A small underwater vehicle has a 110 mm hull tube lying fore and aft above its floor, and this upright props the tube from below. The floor is 12 mm thick, with a through mortise 16.2 mm long and 20.2 mm wide, and a 4.5 mm screw hole 16 mm ahead of and behind the mortise's centre. The tube's axis runs 182 mm above the floor's top face, and the tube must slide lengthwise over the post for service. Ballast begins 25 mm aft of the mortise's centre. Set down hard on deck, the post takes 60 N; it works in sea and fresh water, and 50 are needed a year.

The post has to hold a tube at a fixed height, let it slide, and live in salt water. I mill it from 20 mm HDPE, which doesn't corrode and is kind to the tube's finish.

It is 48 mm long, so it ends 1 mm short of the ballast. The top is hollowed to the tube's 55 mm radius, straight through, so the tube is centred but free lengthwise. The hollow is 18 mm wide and leaves a 1 mm flat along each edge.

A tab 16 mm long and 11 mm deep locates the foot in the mortise. Two M4 screws of stainless A4 from below reach barrel nuts of the same steel in blind 8.2 mm pockets, 11 mm above the foot, so no thread is cut in plastic.

A 24 × 78 mm slot lightens the middle. It leaves two legs of 12 × 20 mm: 60 N / 480 mm² = 0.13 MPa.

The model, in FreeCAD:

```python
"""Keel post. x runs aft from its front end, with the mortise's centre at x = 24; y runs up from the floor's top face; z = 0 is its middle plane."""

import math
import FreeCAD as App
import Part
from FreeCAD import Vector

SHEET, THICK_SHEET = 12, 20
POST_L = 48
POST_BOLTS = (8, 40)
POST_WINDOW, POST_WINDOW_Z = (78, 24), 72
NUT_D, NUT_IN, EDGE_HOLE = 8, 11, 24  # barrel nuts, their distance from the plate's edge, and the depth of the screw's hole
NUT_FOOT = 4  # from a nut's thread to its plain end, which stands on the floor of its pocket
NUT_HOLE = NUT_D + 0.2
TAB_L = 16
TAB_DEPTH = 11
DOG_BONE = 3.1
POST_TAB = sum(POST_BOLTS) / 2
CLEAR = {2: 2.4, 3: 3.4, 4: 4.5, 5: 5.5, 6: 6.6}
HULL_Z = 194  # the tube's axis over the floor's underside
HULL_D = 110


def drill(part, places, down, d, depth, point=False):
    """Holes from each place along down; with point, a blind one ends in the drill's point, otherwise its floor is flat."""
    for place in places:
        part = part.cut(Part.makeCylinder(d / 2, depth, place, down))
        if point:
            part = part.cut(Part.makeCone(d / 2, 0, 0.3 * d, place + down * depth, down))
    return part


def barrel_nut_holes(part, edges, z0, z1):
    """For each (x, y, outward x, outward y) on a plate's edge: the screw's hole, and the barrel nut's blind pocket across it."""
    nuts = [Vector(x - NUT_IN * u, y - NUT_IN * v, z1) for x, y, u, v in edges]
    part = drill(part, nuts, Vector(0, 0, -1), NUT_HOLE, (z1 - z0) / 2 + NUT_FOOT)
    for x, y, u, v in edges:
        part = drill(part, [Vector(x, y, (z0 + z1) / 2)], Vector(-u, -v, 0), CLEAR[4], EDGE_HOLE, point=True)
    return part


BONE_IN = 0.68 * DOG_BONE  # from each wall of an inside corner to the centre of its relief


def tabs(part, edges, z0, z1):
    """A tab at each (x, y, outward x, outward y) on a plate's edge, with a lead-in, and its root relieved for the router bit."""
    places = [App.Placement(Vector(x, y, 0), App.Rotation(Vector(0, 0, 1), math.degrees(math.atan2(-u, v)))) for x, y, u, v in edges]
    half, lead = TAB_L / 2, 1
    outline = [
        (half, -1),
        (half, TAB_DEPTH - lead),
        (half - lead, TAB_DEPTH),
        (-half + lead, TAB_DEPTH),
        (-half, TAB_DEPTH - lead),
        (-half, -1),
        (half, -1),
    ]
    tab = Part.Face(Part.makePolygon([Vector(x, y, z0) for x, y in outline])).extrude(Vector(0, 0, z1 - z0))
    part = part.multiFuse([tab.transformed(place.toMatrix()) for place in places]).removeSplitter()
    reliefs = [place.multVec(Vector(s * (half + BONE_IN), BONE_IN, z1)) for place in places for s in (-1, 1)]
    return drill(part, reliefs, Vector(0, 0, -1), 2 * DOG_BONE, z1 - z0)


POST_EDGES = [(x, 0, 0, -1) for x in POST_BOLTS]
POST_AXIS = HULL_Z - SHEET


def cradle(length, axis, diameter, edges, feet):
    """An upright of thick sheet whose top edge is hollowed for a tube that lies along x at the height axis."""
    height = axis - math.sqrt(diameter**2 - (THICK_SHEET - 2) ** 2) / 2
    support = Part.makeBox(length, height, THICK_SHEET, Vector(0, 0, -THICK_SHEET / 2))
    support = drill(support, [Vector(length, axis, 0)], Vector(-1, 0, 0), diameter, length)
    support = tabs(support, [(x, 0, 0, -1) for x in feet], -THICK_SHEET / 2, THICK_SHEET / 2)
    return barrel_nut_holes(support, edges, -THICK_SHEET / 2, THICK_SHEET / 2)


post = cradle(POST_L, POST_AXIS, HULL_D, POST_EDGES, [POST_TAB])

r = POST_WINDOW[1] / 2
x0, x1 = POST_L / 2 - r, POST_L / 2 + r
y0, y1 = POST_WINDOW_Z - POST_WINDOW[0] / 2 + r, POST_WINDOW_Z + POST_WINDOW[0] / 2 - r
z = -THICK_SHEET
window = Part.Wire([
    Part.LineSegment(Vector(x1, y0, z), Vector(x1, y1, z)).toShape(),
    Part.Arc(Vector(x1, y1, z), Vector(POST_L / 2, y1 + r, z), Vector(x0, y1, z)).toShape(),
    Part.LineSegment(Vector(x0, y1, z), Vector(x0, y0, z)).toShape(),
    Part.Arc(Vector(x0, y0, z), Vector(POST_L / 2, y0 - r, z), Vector(x1, y0, z)).toShape(),
])
post = post.cut(Part.Face(window).extrude(Vector(0, 0, 2 * THICK_SHEET)))

result = post
Part.show(result)
```
